- Finger knob that locks the setting of a torque wrench. Positions are from the face of the washer it presses on.
- Screws on an M8 × 1.25 stem that ends 11.9 mm back.
- A 12 mm washer, 1 mm thick, and a screw head, 8 mm across and 3.1 mm high, are fixed on the stem's end. They must stop the knob after 1.5 turns of slackening.
- The washer it presses is 16 mm across and passes the force to four pins at radius 6.5 mm.
- The front part works inside a 22 mm bore that ends 15.8 mm back.
- Turned by hand only, often with oily fingers.
- 20,000 a year.

The stop settles the thread's length. One and a half turns are 1.9 mm, so a 10 mm thread ends that far short of the retaining washer. Behind the thread a 13 mm bore swallows the washer and screw head, so nothing hard sticks out into the palm.

The nose is 16 mm across, the same as the pressure washer, and so backs it right over the pins. It is 16 mm long, which brings the head just clear of the surrounding bore. The head is 21 mm across and 8.5 mm long, enough for finger and thumb, with a 2 mm chamfer at the rear.

Only finger torque acts on it, so I use free-cutting steel 11SMnPb30, turned from bar and blackened.

CAD program (FreeCAD, mm):

```python
"""Lock knob."""

import FreeCAD as App
import Part
from FreeCAD import Vector

CHAMFER = 0.5
STEM_D = 8
KNOB_NOSE_D = 16
KNOB_THREAD_L = 10
KNOB_BORE = 13
KNOB_D, KNOB_L, KNOB_HEAD_L, KNOB_EDGE = 21, 24.5, 8.5, 2  # knurled head, drawn plain


def knob_outside():
    nose, r, step = KNOB_NOSE_D / 2, KNOB_D / 2, KNOB_L - KNOB_HEAD_L
    return [(0, nose - CHAMFER), (CHAMFER, nose), (step, nose), (step, r - CHAMFER), (step + CHAMFER, r), (KNOB_L - KNOB_EDGE, r), (KNOB_L, r - KNOB_EDGE)]


profile = [(0, STEM_D / 2), (KNOB_THREAD_L, STEM_D / 2), (KNOB_THREAD_L, KNOB_BORE / 2), (KNOB_L, KNOB_BORE / 2), *knob_outside()[::-1]]
points = [Vector(x, r, 0) for x, r in profile]
face = Part.Face(Part.makePolygon(points + points[:1]))
knob = face.revolve(Vector(0, 0, 0), Vector(1, 0, 0), 360)

result = knob
Part.show(result)
```
